Each side of a toy dinosaur's head has a blue eye, lit by an orange 3 mm lamp with a 3.8 mm collar. The eye goes into a round, slightly tapered hole from outside: measured from its seat line, the hole is 14.2 mm across there and 14.1 at its inner end, 4 mm deeper, and has no ledge. The lamp comes from behind with its collar against the eye, and reaches 4.2 mm beyond the collar. It must survive knocks and not be picked out by a child; 100,000 a year.

The eye is lens, lamp holder and plug in one, moulded in tinted polycarbonate, which is clear and does not splinter in a fall. A polished cavity gives the dome its gloss. But a blue tint swallows most of an orange lamp's light, and the eye would hardly glow. So the designer of the electronics is asked for a blue lamp of the same size, whose light the tint lets through. It takes about 3 V, and is to be fed from the 6 V of the toy's cells through 330 ohm, which gives it (6 - 3) / 330 = 9 mA.

The body is 14.0 mm across and tapers like the hole, leaving a thin gap for glue all round its 4 mm depth. The taper alone doesn't stop it from going too deep: it is 14.03 mm across at its widest and the hole 14.1 at its narrowest, so without a ledge it can slide right through into the head before the glue sets, or when a knock breaks the bond. So the head's designer is asked for a ledge just behind the hole's inner end, 1 mm thick and with an opening of 12 mm. The back of the rim is flat and 13.4 mm across, and rests on the ledge over a width of 0.7 mm all round. The dome rises 3 mm above the seat line, too low and smooth for fingers to grip.

A 3.0 mm bore from behind takes the lamp. It is 5.2 mm deep, so the lamp's tip stops 1 mm short of its end, and 1.8 mm of plastic remains in front.

A solid plug this thick would sink and show it in the lens. So a ring-shaped groove, 3.4 mm deep, is cored out between the lamp tube and the rim, and leaves both with walls of about 1.5 mm.

The model, in build123d:

```python
"""Eye."""

from build123d import *

EYE_D = 14

with BuildPart() as lens:
    with BuildSketch(Plane.XZ):
        with BuildLine():
            # the back of the rim, at z = -4, rests on the ledge of the hole
            Polyline((0, 1.2), (1.51, 1.2), (1.57, -4), (3, -4), (3.05, -0.6), (5.45, -0.6), (5.5, -4), (EYE_D / 2 - 0.3, -4), (EYE_D / 2 - 0.03, -3.6), (EYE_D / 2 + 0.015, 0.3))
            TangentArc((0, 3), (EYE_D / 2 + 0.015, 0.3), tangent=(1, 0))
            Line((0, 3), (0, 1.2))
        make_face()
    revolve(axis=Axis.Z)

result = lens.part
```
